Design the rim of an 80 mm wheel for an indoor teaching robot. It is pressed onto a hub whose seat is 8.08 mm across and 6 mm long and starts at a 14 mm shoulder, which is the datum for the rim's back; the hub's 7.6 mm nose continues outward. A solid rubber tyre 15 mm wide, its middle 6 mm out from the datum, is stretched on by hand, its 8 mm wide foot made for a 54 mm seat and its shoulders free at 56.5 mm. The wheel carries 12.3 N and 0.24 N m, its outer face is in plain view, and twenty are needed a year.

A rim in plain view that must hold a press fit suits 6061-T6 aluminium, turned from bar, milled between the spokes and polished.

The rim is 12 mm wide and 58 mm across. A groove 8 mm wide and 54 mm across takes the tyre's foot, and the 2 mm lips keep it from walking off sideways. They are low enough to stretch the rubber over.

The outer face is dished 6 mm deep. That leaves a 6 mm web, the same length as the hub's seat. The bore is 8.06 ± 0.005 mm, with a lead-in at the back to start the press. A plain 8.00 mm bore would be too tight: 0.08 mm under the solid brass seat would call for a hoop stress of about 450 MPa in the 18 mm ring round the bore, and 6061-T6 yields at about 275 MPa. At 0.02 mm under the seat, the hoop stress is about 110 MPa and the pressure 75 MPa, which at a friction of 0.1, over the 5.5 mm of bore beyond the lead-in, holds 0.1 × 75 × π × 8² × 5.5 / 2 = 4150 N mm, or 4.1 N m against the 0.24 N m needed.

Eight spokes, 2.5 mm wide, remain between radii of 9 and 22.5 mm. At the inner radius, 0.24 N m is 27 N, or 3.3 N a spoke. Even as a plain cantilever, each sees 3.3 × 13.5 / (6 × 2.5²/6) = 7 MPa. The window corners have a 2.2 mm radius, so a 4 mm cutter can mill them.

The part in build123d (millimetres):

```python
"""Rim."""

from math import radians, sin, tan
from build123d import *

SIDES = (-1, 1)
lead_in = 0.5
rim_d, rim_w, rim_groove_d, rim_groove_w = 58, 12, 54, 8
dish_d, dish_floor_d, dish_depth = 51, 47, 6
spokes, spoke_w, window_radii, window_corner = 8, 2.5, (9, 22.5), 2.2
bore_d = 8.06  # within 0.005; pressed onto the hub's 8.08 seat


def spoke_window():
    """The opening between two spokes, about +x."""
    half = 180 / spokes
    apex = spoke_w / 2 / sin(radians(half))
    with BuildSketch(mode=Mode.PRIVATE) as window:
        Polygon((apex, 0), *[(apex + rim_d, s * rim_d * tan(radians(half))) for s in SIDES], align=None)
        Circle(window_radii[1], mode=Mode.INTERSECT)
        Circle(window_radii[0], mode=Mode.SUBTRACT)
        fillet(window.vertices(), window_corner)
    return window.sketch


lip = (rim_w - rim_groove_w) / 2
with BuildPart() as rim:
    with BuildSketch(Plane.XZ):
        Polygon((bore_d / 2 + lead_in, 0), (rim_d / 2, 0), (rim_d / 2, lip), (rim_groove_d / 2, lip), (rim_groove_d / 2, rim_w - lip),
                (rim_d / 2, rim_w - lip), (rim_d / 2, rim_w), (dish_d / 2, rim_w), (dish_floor_d / 2, rim_w - dish_depth),
                (bore_d / 2, rim_w - dish_depth), (bore_d / 2, lead_in), align=None)
    revolve(axis=Axis.Z)
    with BuildSketch():
        with PolarLocations(0, spokes, 180 / spokes):
            add(spoke_window())
    extrude(amount=rim_w, mode=Mode.SUBTRACT)

result = rim.part
```
